Between a robot's hips and its torso a narrow band stays visible, and this part fills it. Datum: the mast's axis and the underside of the steel waist plate, which has 6.6 mm holes at (±95,±25) for M5 screws from above.

The hip shell's top has an opening 248 x 198 mm with 96 mm corner radii, centred 1 mm ahead of the axis. Its 3 mm flange normally has its upper face 9 mm below the plate, but moulding scatter and swelling move it up to 8 mm up or down. The part must guide the shell sideways and never show a gap. A mast flange of 84 x 88 mm and the cable loom pass through the middle. Only light sideways knocks reach it. Quantity: 300 a year.

At its lowest the hip flange ends 9 + 8 + 3 = 20 mm under the plate, so the ring is 20 mm high and always fills the opening. Its outline, 246 x 196 mm with 95 mm corners, leaves 1 mm of play all round for the shell to slide.

The section is plain and the loads are light. I rout it from ABS plate, which needs no mould for 300 a year and can stay unpainted.

Front and back walls are 12 mm thick. At the sides the inner opening stops at x ±86, which leaves solid ends up to 37 mm wide. The four M5 threads at x ±95 go straight through these, so no inserts are needed. The remaining way, about 172 mm both ways, passes the mast flange and the loom easily.

CAD program (CadQuery, mm):

```python
"""Waist ring. The mast's axis is x = y = 0 and the robot's front is -y.
z = 0 is the ring's lower face; the waist plate's underside lies at z = 20."""

import cadquery as cq

WAIST_RING = (246, 196, 95)
WAIST_RING_Y = -1
SIDES = (1, -1)  # the robot's left, then its right


def grid(x, y, about=(0, 0)):
    """Four points, x and y each side of a middle."""
    return [(about[0] + i * x, about[1] + k * y) for i in SIDES for k in SIDES]


TRUNK_SCREWS = grid(95, 25)
WAIST_RING_T = 20
WAIST_RING_WALL = 12
WAIST_RING_WAY = 172


def waist_block(grow=0):
    wide, deep, radius = WAIST_RING
    return (
        cq.Workplane("XY")
        .center(0, WAIST_RING_Y)
        .rect(wide + 2 * grow, deep + 2 * grow)
        .extrude(WAIST_RING_T)
        .edges("|Z")
        .fillet(radius + grow)
    )


hollow = (
    waist_block(-WAIST_RING_WALL)
    .intersect(
        cq.Workplane("XY").box(
            WAIST_RING_WAY, WAIST_RING[1], WAIST_RING_T, centered=(True, True, False)
        )
    )
    .edges("|Z")
    .edges("<X or >X")
    .fillet(10)
)

band = (
    waist_block()
    .cut(hollow)
    .faces(">Z")
    .workplane(origin=(0, 0, WAIST_RING_T))
    .pushPoints(TRUNK_SCREWS)
    .hole(2 * 2.5)
)

result = band
```
